Wound coils sit side by side in a motor's slots and need insulation from the iron and from each other. One piece covers one side of a coil. Measured from the motor's axis and the tooth's middle plane:
- Coil former: from 42.3 to 52.2 out, 88 long; its flanges reach 10.9 to the side at the inner end and 13.4 at the outer
- Iron: shoe at 42, yoke at 52.5; the stack is 70 long
- Tooth: 6 to each side of its middle
- The next coil begins beyond a plane at 15° to the tooth's middle, and brings its own piece
- 200 V from a switching amplifier; at least 3.5 mm of surface path from flange edge to iron
- Class F; dipped in resin and baked
- 480,000 a year, fitted before the coil goes onto its tooth

Only 0.3 mm is free between former and iron, so this must be a sheet: PET film faced with aramid paper for class F, 0.25 mm thick in all. It is cut on a steel-rule die and folded hot into a channel.

The channel's back lies along the 15° plane. Two pieces meet there back to back and put 0.5 mm of sheet between neighbouring coils. A leg runs in behind each flange and ends 7 mm from the tooth's middle, 1 mm clear of the tooth. From the flange's edge to the leg's end the surface path is 10.9 − 7 = 3.9 mm at the shoe and 6.4 mm at the yoke.

At 84 mm it stands 7 mm out of the stack at each end, and stays 2 mm inside the former's ends.

The model, in build123d:

```python
"""Slot liner. A channel round one side of a wound bobbin, with a leg between each flange and the iron; two stand back to back between the phases.
From the flange's edge the creepage is 3.9 to the shoe, and 6.4 to the yoke.
x counts from the tooth's middle, y along the shaft from the stack's middle, and z outward from the former's inner end, 42.3 from the motor's axis."""

import math
from build123d import *

TEETH = 12
SHOE_AT = 42
YOKE_AT = 52.5
LINER_T, LINER_L, LINER_FROM = 0.25, 84, 7  # slot liner; its legs end that far from the tooth's middle
BOBBIN_PLAY = LINER_T + 0.05
BOBBIN_AT = SHOE_AT + BOBBIN_PLAY
BOBBIN_H = YOKE_AT - BOBBIN_PLAY - BOBBIN_AT
SLOT_SLOPE = math.tan(math.pi / TEETH)


def outline(points, plane=Plane.XY):
    """A closed sketch through (x, y) or (x, y, corner radius)."""
    with BuildSketch(plane) as shape:
        with BuildLine():
            Polyline([p[:2] for p in points], close=True)
        make_face()
        for radius in sorted({p[2] for p in points if len(p) > 2}):
            corners = [p[:2] for p in points if p[2:] == (radius,)]
            fillet([v for v in shape.vertices() if any(math.dist((v.X, v.Y), c) < 1e-5 for c in corners)], radius)
    return shape.sketch


def slot_half(height):
    """Half the width that a coil may take, that far up its bobbin."""
    return (BOBBIN_AT + height) * SLOT_SLOPE - LINER_T / math.cos(math.pi / TEETH)


low, high, wall = -LINER_T, BOBBIN_H + LINER_T, LINER_T / math.cos(math.pi / TEETH)
section = outline([(LINER_FROM, low), (slot_half(low) + wall, low, 2 * LINER_T), (slot_half(high) + wall, high, 2 * LINER_T), (LINER_FROM, high),
                   (LINER_FROM, BOBBIN_H), (slot_half(BOBBIN_H), BOBBIN_H, LINER_T), (slot_half(0), 0, LINER_T), (LINER_FROM, 0)], Plane.XZ)
with BuildPart() as liner:
    extrude(section, amount=LINER_L / 2, both=True)

result = liner.part
```
